On a two-bolt clamp under a stool seat, one side is adjusted once at the factory with a spanner and then left alone; this part does that. Its datum is the face of a 12 mm washer on an M6 × 1 steel bolt. The bolt's end stands 12.4 mm above that face in use, and up to 18 mm if the clamp is closed empty; it must never stick out, since the seat travels in a bag. The pull reaches 2.9 kN. A hand nut on the other bolt, 42 mm away, sweeps a radius of 20 mm. Sweat and damp are normal, the part is in plain view, and 20,000 are used yearly.

A spanner calls for a hexagon, and a part that is set once and then holds 2.9 kN calls for steel. I make it 12 mm across the flats. The chamfered end then bears on a circle 11.8 mm across, nearly the whole washer, and 3 mm of wall remains outside the thread. Its corners reach 7 mm from the axis, well short of the hand nut's sweep.

The length is 20.5 mm, so the bolt's end stays inside even at 18 mm. The thread goes right through, with a small countersink at the bearing face to start it on the bolt.

At this volume I have it cold-formed from C10C wire, then pierced and tapped, which wastes far less metal than turning from bar. Chrome plating keeps rust off the outside, with the thread masked so that it still runs freely. That leaves the thread bare steel, so it is greased along its whole length before the nut goes on the bolt.

CAD program (CadQuery, mm):

```python
"""Setting nut."""

import math

import cadquery as cq

BOLT_D = 6
NUT_AF, NUT_L = 12, 20.5
NUT_SINK = 6.6
HEX_CORNER, HEX_CHAMFER = 0.6, 0.11  # as shares of the width across flats


def hexagon(af, height):
    """A hexagon prism with chamfered corners, as on nuts and bolt heads."""
    prism = cq.Workplane("XY").polygon(6, af / math.cos(math.pi / 6)).extrude(height)
    return (
        cq.Workplane("XY")
        .circle(af * HEX_CORNER)
        .extrude(height)
        .edges("%CIRCLE")
        .chamfer(af * HEX_CHAMFER)
        .intersect(prism)
    )


# A nut's thread, countersunk at the bearing face.
result = (
    hexagon(NUT_AF, NUT_L)
    .faces("<Z")
    .workplane(origin=(0, 0, 0))
    .cskHole(BOLT_D, NUT_SINK, 90)
)
```
